The rail is the backbone of a small belt slide, 420 mm long and 40 mm wide. Positions are (across, up) from the middle of its base, in mm.

It holds two hardened 6 mm guide shafts at (±17, 34.5). Rollers press on them from outside with up to 200 N each and reach in to ±19 between heights 31 and 38. Carriage parts pass over at 39.3. A 15 mm belt runs at 31.8 to 35.6, with clamps 22.4 wide hanging down to 27.4, and returns inside at 9.4 to 13.2.

Each end block brings M4 screws at (±5.5, 21) and (±16, 4), and 3 mm dowels at (±14.5, 21), 5 deep. Belt tension squeezes the rail with up to 570 N. Frame nuts are M4 drop-in, slot 5, anywhere beneath. Sensors need M4 square nuts, 7 x 7 x 2.2, at height 12 on both sides. Indoors; 800 a year.

Everything except the end holes runs the full length, so the rail is extruded in 6063-T6, and 800 a year pay for the die. The general wall is 1.8 mm.

Each shaft seat is 5.98 mm across, and its lips reach 1 mm past the shaft's centre. That leaves a mouth of 5.6 mm, so a 6 mm shaft can't come out sideways. The lips are rolled shut after the shaft is in. They end at ±18, 1 mm clear of the rollers, and below them the neck is 33 mm wide.

The top is at 38.5, 0.8 mm under the passing carriage parts. The upper channel is 24 mm wide, 0.8 mm clear of the clamps on each side, with its floor at 26. The belt returns through the closed hollow below.

Screw ports of 3.3 mm, the core size of M4, come with the profile. They only need tapping, 14 mm deep. T-slots beneath and in both flanks take the nuts.

CAD program (FreeCAD, mm):

```python
"""Rail."""

import math
import FreeCAD as App
import Part
from FreeCAD import Vector

DRILL_POINT = 140
RAIL_L, RAIL_W, RAIL_H = 420, 40, 38.5
RAIL_WALL, RAIL_EDGE = 1.8, 0.4
LEDGE_Z, LEDGE_COVE, LEDGE_BEVEL, NECK_W = 22.5, 1.2, 0.8, 33
CHANNEL_W, CHANNEL_BEVEL = 24, 1.2
CHANNEL_Z = 26  # floor of the belt's channel
GUIDE_D, GUIDE_Y, GUIDE_Z = 6, 17, 34.5
GUIDE_GRIP = 0.02  # the seat, once its lips are rolled shut, is this much under the shaft
LIP_Y, LIP_TIP = 18, 3.5  # where the seat's lips end, and their height above the shaft's centre there
SLOT_OPEN, SIDE_SLOT_Z = 5, 12
SLOT_LIP, SLOT_DEEP = 1.8, 6.3
BASE_SLOT_W = 11.5  # underneath: profile slot 5, whose drop-in nuts roll in anywhere along it
SIDE_SLOT_W = 8.4  # in the sides: for square nuts DIN 562 M4, 7 x 7 x 2.2, which go in at the rail's ends, through notches in the end blocks
PORT_D, PORT_SLIT, PORT_Y, PORT_Z = 3.3, 1.7, 5.5, 21  # screw ports at the core size of M4
PORT_TAP = 14
DOWEL_D = 3
DOWEL_Y = 14.5
DOWEL_Z = 21
DOWEL_BORE = 5.5
BOLT_Y, BOLT_INSET = 16, 4
SIDES = (-1, 1)


def point(d):
    """Length of a drill's point."""
    return d / 2 / math.tan(math.radians(DRILL_POINT / 2))


def blind_hole(d, depth, origin, direction):
    """A cutter for a hole from the origin along the direction: d to depth, then the drill's point."""
    bore = Part.makeCylinder(d / 2, depth, origin, direction)
    return bore.fuse(Part.makeCone(d / 2, 0, point(d), origin + direction * depth, direction))


def both_halves(half):
    """The outline whose right half, from the middle round to the middle, is given."""
    return [*half, *((-y, z, *r) for y, z, *r in reversed(half))]


def bar(points, radius):
    """An outline along the whole rail, its corners rounded by the radius, or by a point's own third value."""
    corners = [Vector(-RAIL_L / 2, p[0], p[1]) for p in points]
    radii = [p[2] if len(p) > 2 else radius for p in points]
    rounded = []
    for i, (corner, r) in enumerate(zip(corners, radii)):
        if r == 0:
            rounded.append((corner, None, corner))
            continue
        u = (corners[i - 1] - corner).normalize()
        v = (corners[(i + 1) % len(corners)] - corner).normalize()
        half_angle = u.getAngle(v) / 2
        trim = r / math.tan(half_angle)
        middle = corner + (u + v).normalize() * (r / math.sin(half_angle) - r)
        rounded.append((corner + u * trim, middle, corner + v * trim))
    edges = []
    for i, (start, middle, end) in enumerate(rounded):
        before = rounded[i - 1][2]
        if before.distanceToPoint(start) > 1e-6:
            edges.append(Part.LineSegment(before, start).toShape())
        if middle is not None:
            edges.append(Part.Arc(start, middle, end).toShape())
    return Part.Face(Part.Wire(edges)).extrude(Vector(RAIL_L, 0, 0))


def bore(d, y, z):
    """A cutter for a round hole along the whole rail."""
    return Part.makeCylinder(d / 2, RAIL_L, Vector(-RAIL_L / 2, y, z), Vector(1, 0, 0))


def rail_profile():
    """The extrusion, with y to the right and z up."""
    side, neck, channel, wall = RAIL_W / 2, NECK_W / 2, CHANNEL_W / 2, RAIL_WALL
    back, box = side - SLOT_DEEP - wall, BASE_SLOT_W / 2 + wall
    boss = PORT_D / 2 + wall
    hollow = bar(both_halves([  # the belt returns through it
        (box, SLOT_DEEP + wall), (box, wall), (back, wall), (back, SIDE_SLOT_Z + SIDE_SLOT_W / 2 + wall),
        (DOWEL_Y - DOWEL_D, CHANNEL_Z - wall),
        (PORT_Y + boss, CHANNEL_Z - wall), (PORT_Y + boss, PORT_Z - boss, boss),
        (PORT_Y - boss, PORT_Z - boss, boss), (PORT_Y - boss, CHANNEL_Z - wall)]), 0.8)
    section = bar(both_halves([
        # T-slots
        (BASE_SLOT_W / 2, SLOT_DEEP), (BASE_SLOT_W / 2, SLOT_LIP), (SLOT_OPEN / 2, SLOT_LIP), (SLOT_OPEN / 2, 0),
        (side, 0),
        (side, SIDE_SLOT_Z - SLOT_OPEN / 2), (side - SLOT_LIP, SIDE_SLOT_Z - SLOT_OPEN / 2),
        (side - SLOT_LIP, SIDE_SLOT_Z - SIDE_SLOT_W / 2), (side - SLOT_DEEP, SIDE_SLOT_Z - SIDE_SLOT_W / 2),
        (side - SLOT_DEEP, SIDE_SLOT_Z + SIDE_SLOT_W / 2), (side - SLOT_LIP, SIDE_SLOT_Z + SIDE_SLOT_W / 2),
        (side - SLOT_LIP, SIDE_SLOT_Z + SLOT_OPEN / 2), (side, SIDE_SLOT_Z + SLOT_OPEN / 2),
        # ledge, guide seat and channel
        (side, LEDGE_Z - LEDGE_BEVEL), (side - LEDGE_BEVEL, LEDGE_Z),
        (neck + LEDGE_COVE, LEDGE_Z), (neck, LEDGE_Z + LEDGE_COVE), (neck, GUIDE_Z - LIP_TIP - 1),
        (LIP_Y, GUIDE_Z - LIP_TIP, 0), (LIP_Y, GUIDE_Z + LIP_TIP, 0), (neck, RAIL_H), (channel + CHANNEL_BEVEL, RAIL_H),
        (channel, RAIL_H - CHANNEL_BEVEL), (channel, GUIDE_Z - GUIDE_D / 2),
        (neck - wall, GUIDE_Z - GUIDE_D), (neck - wall, CHANNEL_Z)]), RAIL_EDGE)
    section = section.cut(hollow)
    slit = BOLT_Y - back + 1
    for s in SIDES:
        section = section.cut(bore(GUIDE_D - GUIDE_GRIP, s * GUIDE_Y, GUIDE_Z))
        # screw ports, open to the hollow
        port = bore(PORT_D, s * PORT_Y, PORT_Z).fuse(Part.makeBox(
            RAIL_L, PORT_SLIT, slit, Vector(-RAIL_L / 2, s * PORT_Y - PORT_SLIT / 2, PORT_Z - slit)))
        section = section.cut(port)
        inner = min(s * BOLT_Y, s * (BOLT_Y - slit))
        port = bore(PORT_D, s * BOLT_Y, BOLT_INSET).fuse(Part.makeBox(
            RAIL_L, slit, PORT_SLIT, Vector(-RAIL_L / 2, inner, BOLT_INSET - PORT_SLIT / 2)))
        section = section.cut(port)
    return section.removeSplitter()


RAIL_PORTS = [(s * y, z) for y, z in ((PORT_Y, PORT_Z), (BOLT_Y, BOLT_INSET)) for s in SIDES]
DOWELS = [(s * DOWEL_Y, DOWEL_Z) for s in SIDES]

rail = rail_profile()
for end in SIDES:
    inward = Vector(-end, 0, 0)
    for y, z in RAIL_PORTS:
        rail = rail.cut(Part.makeCylinder(4 / 2, PORT_TAP, Vector(end * RAIL_L / 2, y, z), inward))
    for y, z in DOWELS:
        rail = rail.cut(blind_hole(DOWEL_D, DOWEL_BORE, Vector(end * RAIL_L / 2, y, z), inward))

result = rail.removeSplitter()
Part.show(result)
```
